This is the fixed lower jaw of one-hand pruning shears. It carries the anvil in front of the pivot, and the upper handle grips it behind. Datum: pivot axis, x back, y up, in mm.

- Pivot bolt: 7.95 shoulder with flats 6.4 apart; it must not turn in the jaw.
- Blade: 3 thick, turns on the same bolt against the jaw's inner face. Its middle is z = 0, and z runs toward the jaw's outer face.
- Anvil: sits on an edge 4.7 below a line that falls 28° forward from the pivot, out to about 59. Its 4 mm rivet crosses 32.7 along that line and 8.8 below it.
- Handle: its slot's roof lies 11.3 above a line rising 25° backward from the pivot. M4 screws at (22.4, 18.2) and (37.8, 25.4).
- Lock pin: 5 mm tail at (17, 9.8), riveted flush on the outer face.
- A spring's round end reaches y = 20.7 at x = 36.5.
- Loads: 400 N squeeze at x = 105; up to 2.5 kN on the anvil.
- Outdoor use; 100,000 a year.

The jaw takes the whole squeeze in bending, so I make it a flat plate of C45 steel, 4 mm thick, hardened to about 42 HRC and chromed against rain.

One blanking stroke gives the outline and the keyed bore. The bore is 8 mm round with flats 6.65 apart, which leaves 0.25 mm of play on the bolt's flats for scatter; the round sides do the centring. The screw, rivet and pin holes are drilled afterwards, because the steel beside some of them is thinner than the plate.

The anvil's edge rises about 1.2 mm over the rivet, which leaves more steel above that hole. The tang is cut away underneath to clear the spring. The pin's hole is countersunk to 6.4 mm, so its tail can be set flush.

The corner where boss meets tang has only a 0.8 mm radius. That is one weak spot: plain bending gives about 340 MPa there, and the sharp corner roughly doubles it. The other is the tang above the spring, only 6.6 mm deep near x = 30. The handle pivots on the front screw and presses on the tang's tail with 400 × 82.6 / 20.6 = 1.6 kN, 12.1 mm behind this neck. That makes 19 N·m, or about 670 MPa in plain bending. The steel yields at about 1100 MPa, so the neck should hold, but I would test both places at 400 N for local yield.

The part in OpenSCAD (millimetres):

```openscad
// Jaw.

$fn = 96;
eps = 0.01;

SLOPE = 25;  // along the upper handle's front slope
EDGE = 28;  // along the cutting edge, which points at the pivot

// The side-view place of a point that is measured in a slanted frame.
function at(frame, x, y) =
    [x * cos(frame) - y * sin(frame), x * sin(frame) + y * cos(frame)];

BLADE_T = 3;
JAW_T = 4;
JAW_EDGE_R = 0.4;
JAW_BACK = BLADE_T / 2;
JAW_FACE = JAW_BACK + JAW_T;
BORE_D = 8;
TANG_HOLE_D = 4.1;
TANG_TOP = 11.3;
JAW_TAIL = at(SLOPE, 51.7, TANG_TOP);
UPPER_SCREWS = [at(SLOPE, 28, 7), at(SLOPE, 45, 7)];
ANVIL_SEAT = -4.7;
RIVET_ON_EDGE = [-32.7, -8.8];
RIVET_AT = at(EDGE, RIVET_ON_EDGE[0], RIVET_ON_EDGE[1]);
RIVET_HOLE_D = 4.1;
PAWL_AT = [17, 9.8];
PIN_HOLE_D = 5.1;
PIN_SET_D = 6.4;
JAW_OUTLINE = [
    [at(EDGE, -59.6, ANVIL_SEAT), 0.7],
    [[-39, -33.1], 30],
    [[-14, -25], 100],
    [[13.1, -9.3], 15],
    [[14.2, 5.2], 0.8],
    [[22.5, 4.4], 5],
    [[30, 19.4], 4],
    [[35.8, 21.1], 6],
    [[JAW_TAIL[0], 20.9], 3.5],
    [JAW_TAIL, 2],  // tang
    [at(SLOPE, 12, TANG_TOP), 1],
    [[4, 16.3], 1],
    [[-2, 13.2], 30],
    [[-12.8, 5.3], 9],
    [at(EDGE, -18, ANVIL_SEAT), 4],
    [at(EDGE, -29.5, ANVIL_SEAT), 3],
    [at(EDGE, -33, -2.9), 4],
    [at(EDGE, -36.2, ANVIL_SEAT), 3]
];
KEY_AF = 6.4;
KEY_PLAY = 0.25;
FILLET_STEPS = 8;

function unit(v) = v / norm(v);

// A closed, counterclockwise outline whose corners [[x, y], radius] are
// rounded, drawn in by inset.
function outline(corners, inset = 0) =
    let (n = len(corners))
    [for (i = [0 : n - 1])
        let (
            corner = corners[i][0],
            radius = corners[i][1],
            come = unit(corner - corners[(i + n - 1) % n][0]),
            go = unit(corners[(i + 1) % n][0] - corner),
            turn = atan2(come[0] * go[1] - come[1] * go[0], come * go),
            side = sign(turn),  // 1 at outer corners, -1 at inner ones
            reach = radius * tan(abs(turn) / 2),
            centre = corner - come * reach + side * radius * [-come[1], come[0]],
            first = atan2(come[1], come[0]) - side * 90,
            // large radii get more facets
            steps = ceil(abs(turn) * $fn / 360 * max(1, sqrt(radius / 5)))
        )
        for (k = [0 : steps])
            let (a = first + turn * k / steps)
            centre + (radius - side * inset) * [cos(a), sin(a)]
    ];

// The outline as a plate from z = 0 to height, with its top edge filleted.
module filleted_plate(corners, height, fillet_r) {
    levels = concat(
        [[0, 0]],
        [for (k = [0 : FILLET_STEPS])
            let (a = 90 * k / FILLET_STEPS)
            [fillet_r * (1 - cos(a)), height - fillet_r * (1 - sin(a))]]
    );
    rings = [for (level = levels)
        [for (p = outline(corners, level[0])) [p[0], p[1], level[1]]]];
    n = len(rings[0]);
    last = len(rings) - 1;

    polyhedron(
        points = [for (ring = rings) for (p = ring) p],
        faces = concat(
            [[for (i = [0 : n - 1]) i]],
            [for (j = [0 : last - 1])
                for (i = [0 : n - 1])
                    let (a = j * n + i, b = j * n + (i + 1) % n)
                    for (face = [[a, a + n, b + n], [a, b + n, b]]) face],
            [[for (i = [n - 1 : -1 : 0]) last * n + i]]
        ),
        convexity = 10
    );
}

// The jaw's bore, whose flats keep the bolt from turning.
module keyhole() {
    intersection() {
        cylinder(d = BORE_D, h = JAW_FACE + eps);
        cube([KEY_AF + KEY_PLAY, 2 * BORE_D, 4 * JAW_FACE], center = true);
    }
}

module hole(d) {
    translate([0, 0, JAW_BACK - eps])
        cylinder(d = d, h = JAW_T + 2 * eps);
}

// A through hole with a 90 degree countersink in the jaw's face.
module csk_hole(d, csk_d) {
    depth = (csk_d - d) / 2;
    hole(d);
    translate([0, 0, JAW_FACE - depth])
        cylinder(r1 = d / 2, r2 = csk_d / 2 + eps, h = depth + eps);
}

module jaw() {
    difference() {
        translate([0, 0, JAW_BACK])
            filleted_plate(JAW_OUTLINE, JAW_T, JAW_EDGE_R);
        keyhole();
        for (p = UPPER_SCREWS)
            translate(p) hole(TANG_HOLE_D);
        translate(RIVET_AT) hole(RIVET_HOLE_D);
        translate(PAWL_AT) csk_hole(PIN_HOLE_D, PIN_SET_D);
    }
}

jaw();
```
